We need 30,000 a year of the bracket at the foot of a window regulator's rail. It holds a cable pulley and takes the blow when the slider comes down. From the pulley pin, x toward the rail, y up, in mm:

- Pin tail 5.2, riveted, head 1.3 high on the cabin side.
- Guide on the glass side, with a 5 mm key at (-20.2, -0.4), head 2 high on the cabin side.
- Rail's back, spot welded to the bracket: x 13.9 to 28 (the last 3 rounded off), y -16.5 to 18.5, 3.7 nearer the cabin than the guide's seat.
- Door screw M6 at (-3.4, -27.3), into a weld nut with a 7 mm hole; the boss is flush with the bracket's face over the rail.
- The guide's plastic pillar ends at y = -18.6, x 17.3 to 26, and reaches 8.4 from the guide's seat. A bumper's 3.5 mm tail leaves it at x = 21, 4 from that seat.

At stall the pillar pushes 460 N down while the cable pulls 380 N up at x = 15. Wet surroundings.

The two big forces nearly cancel inside the bracket, so the door screw sees only about 80 N. What matters is the place under the pillar.

I bend the rail pad's lower end toward the glass into a seat 14.1 mm wide, which reaches 9.3 mm past the guide's seat and so covers the whole pillar. A 3.5 mm hole holds the bumper's tail. The load's middle is 8.85 mm from the pad's sheet: 460 × 8.85 = 4.1 N m, or about 480 MPa in 1.9 mm sheet. That is 35% above the yield of S355, so a seat of that steel bends for good unless the guide passes part of the load to the pin, and the guide has play there. The bracket is therefore of S550MC, which yields at 550 MPa, about 15% above that stress, and takes the bends of 1.9 mm radius. It springs back more than S355, so the die must overbend it more. The seat at stall is the first thing to test.

Pad and ear are stepped 3.7 mm from the pulley's plate, so that the riveted heads clear the door. The ear's neck is 19.5 mm wide. A progressive die makes all the bends, and the steel is zinc plated.

The model, in FreeCAD:

```python
"""Lower bracket."""

import FreeCAD as App
import Part
from FreeCAD import Vector
from math import cos, radians, sin, tan

PLAY = 0.2
SHEET = 1.9  # thickness of the bracket's sheet, of S550MC for the seat's sake
RAIL_W = 21
RAIL_EDGE = RAIL_W / 2
PULLEY_X = -17.5
LOWER_Z = 35.5
LOWER_HEADING = -6
PIN_TAIL = 5.2
SOCKET_MOUTH = -24
KEY_AT, KEY_D = (-20, 2.5), 5
BEND_R, STEP_ANGLE, STEP = SHEET, 50, 3.7
STEP_X, EAR_STEP = 11, 9  # from the pin to the middle of each step
STEP_R = BEND_R + SHEET / 2
STEP_FLAT = (STEP - 2 * STEP_R * (1 - cos(radians(STEP_ANGLE)))) / sin(radians(STEP_ANGLE))
STEP_RUN = 2 * STEP_R * sin(radians(STEP_ANGLE)) + STEP_FLAT * cos(radians(STEP_ANGLE))
PLATE_X, PAD_X, PAD_END = STEP_X - STEP_RUN / 2, STEP_X + STEP_RUN / 2, RAIL_EDGE - PULLEY_X
EAR_ROOT, EAR_START = EAR_STEP - STEP_RUN / 2, EAR_STEP + STEP_RUN / 2
NUT_HOLE = 7
LOWER_TOP, LOWER_EAR, LOWER_NECK = 18.5, 192, (14, -5.5)
JIG_HOLE, JIG_X = 2.5, 22
RELIEF_R = 0.95
RELIEF_END = 5
LOWER_STEP = -3.5
SEAT_Z, SEAT_L, SEAT_R, SEAT_HOLE = 15, 13, 2, 3.5  # bent under the rail's foot, it carries the bumper's pillar
BUMPER_Y = 7.7
TAIL_X = 3.5


def turned(angle, corners, side=1):
    """Corners of a frame that is turned about the origin, and mirrored if side is -1."""
    c, s = cos(radians(angle)), sin(radians(angle))
    return [(x * c - side * y * s, x * s + side * y * c, *r) for x, y, *r in corners]


def outline(corners):
    points = [Vector(c[0], c[1], 0) for c in corners]
    bends = []
    for i, (x, y, *radius) in enumerate(corners):
        point = points[i]
        start = middle = end = point
        if radius:
            r = radius[0]
            back = (points[i - 1] - point).normalize()
            ahead = (points[(i + 1) % len(points)] - point).normalize()
            half = back.getAngle(ahead) / 2
            start, end = point + back * (r / tan(half)), point + ahead * (r / tan(half))
            middle = point + (back + ahead).normalize() * (r / sin(half) - r)
        bends.append((start, middle, end))
    edges = []
    for i, (start, middle, end) in enumerate(bends):
        if len(corners[i]) > 2:
            edges.append(Part.Arc(start, middle, end).toShape())
        following = bends[(i + 1) % len(bends)][0]
        if (following - end).Length > 1e-6:  # arcs may meet the next corner
            edges.append(Part.LineSegment(end, following).toShape())
    return Part.Face(Part.Wire(edges))


def prism(corners, z, height):
    """An outline at z, extruded up or down."""
    return outline(corners).translated(Vector(0, 0, z)).extrude(Vector(0, 0, height))


NOTCH_IN, NOTCH_OUT, NOTCH_FLOOR = KEY_AT[1] - KEY_D / 2 - PLAY, KEY_AT[1] + KEY_D / 2 + PLAY, KEY_AT[0] + KEY_D / 2 + 2 * PLAY
KEY_NOTCH = [(SOCKET_MOUTH - 1, NOTCH_IN, 1), (NOTCH_FLOOR, NOTCH_IN, KEY_D / 2), (NOTCH_FLOOR, NOTCH_OUT, KEY_D / 2), (SOCKET_MOUTH, NOTCH_OUT, 1), (SOCKET_MOUTH, 10.5, 1)]
SEAT_BEND = SEAT_Z + SHEET + BEND_R - LOWER_Z
LOWER = dict(
    pad=[(PAD_X, LOWER_STEP), (PAD_X + 1, LOWER_STEP, RELIEF_R), (PAD_X + 1, -6.5, RELIEF_R), (STEP_X, -6.5, 1), (STEP_X, SEAT_BEND + 1, 1), (PAD_X, SEAT_BEND + 1, RELIEF_R),
         (PAD_X, SEAT_BEND), (PAD_END, SEAT_BEND), (PAD_END, LOWER_TOP, 1), (PAD_X, LOWER_TOP)], pad_holes=[(JIG_X, 13)],
    ear=[(LOWER_NECK[0], EAR_START), (LOWER_NECK[0], 15, 5), (16.5, 33, 2), (2.5, 33, 5), (2, 23.5, 2), (-5, 21.5, 1.5), (LOWER_NECK[1], 13, 5), (LOWER_NECK[1], EAR_START)],
    ear_angle=LOWER_EAR, fixing=(9, 26), ear_holes=[],
    before_ear=[(PLATE_X, LOWER_TOP), (-13, LOWER_TOP, 1), (-14, 23.5, 1), (-19, LOWER_TOP, 1), (-16, 11, 2), (-18.5, 7, 1), (-22.5, 11, 1), (-26, 5.5, 1),
                *turned(LOWER_HEADING, KEY_NOTCH, -1), *turned(LOWER_EAR, [(LOWER_NECK[0], RELIEF_END, 1)])],
    after_ear=[(6.5, LOWER_STEP, 1), (PLATE_X, LOWER_STEP)])


def step(y0, y1):
    """Two opposite bends that climb along x, from y0 to y1."""
    slope = STEP / 2 / tan(radians(STEP_ANGLE))
    lag, x = SHEET * tan(radians(STEP_ANGLE / 2)) / 2, STEP_RUN / 2
    profile = [(-x, 0), (lag - slope, 0, BEND_R + SHEET), (lag + slope, STEP, BEND_R), (x, STEP), (x, STEP + SHEET),
               (slope - lag, STEP + SHEET, BEND_R + SHEET), (-slope - lag, SHEET, BEND_R), (-x, SHEET)]
    return prism(profile, -y1, y1 - y0).rotated(Vector(0, 0, 0), Vector(1, 0, 0), 90)


def bracket(size):
    angle, pad, ear = size["ear_angle"], size["pad"], size["ear"]
    root = turned(angle, [(ear[0][0], EAR_ROOT), (ear[-1][0], EAR_ROOT)])
    ear_step = step(-ear[0][0], -ear[-1][0]).translated(Vector(EAR_STEP, 0, 0)).rotated(Vector(0, 0, 0), Vector(0, 0, 1), angle + 90)
    body = prism(size["before_ear"] + root + size["after_ear"], 0, SHEET).multiFuse([
        step(pad[0][1], pad[-1][1]).translated(Vector(STEP_X, 0, 0)),
        prism(pad, STEP, SHEET),
        ear_step,
        prism(turned(angle, ear), STEP, SHEET),
    ])
    holes = [(x, y, NUT_HOLE) for x, y in turned(angle, [size["fixing"]])]
    holes += [(x, y, JIG_HOLE) for x, y in size["pad_holes"] + turned(angle, size["ear_holes"])]
    holes += [(0, 0, PIN_TAIL)]
    for x, y, diameter in holes:
        body = body.cut(Part.makeCylinder(diameter / 2, STEP + SHEET + 2, Vector(x, y, -1)))
    return body


under, end = SEAT_Z - LOWER_Z, STEP - SEAT_L
seat = prism([(SEAT_BEND + 0.5, STEP), (SEAT_BEND + 0.5, STEP + SHEET), (under, STEP + SHEET, BEND_R + SHEET), (under, end),
              (under + SHEET, end), (under + SHEET, STEP, BEND_R)], 0, PAD_END - PAD_X)
# x, y and z of the profile become y, z and x
seat = seat.rotated(Vector(0, 0, 0), Vector(1, 1, 1), 120).translated(Vector(PAD_X, 0, 0))
seat = seat.makeFillet(SEAT_R, [e for e in seat.Edges if e.BoundBox.ZMax < end + 0.1 and e.BoundBox.XLength < 0.1])
seat_hole = Part.makeCylinder(SEAT_HOLE / 2, SHEET, Vector(TAIL_X - PULLEY_X, under, STEP - BUMPER_Y), Vector(0, 1, 0))

result = bracket(LOWER).fuse(seat).cut(seat_hole).removeSplitter()
Part.show(result)
```
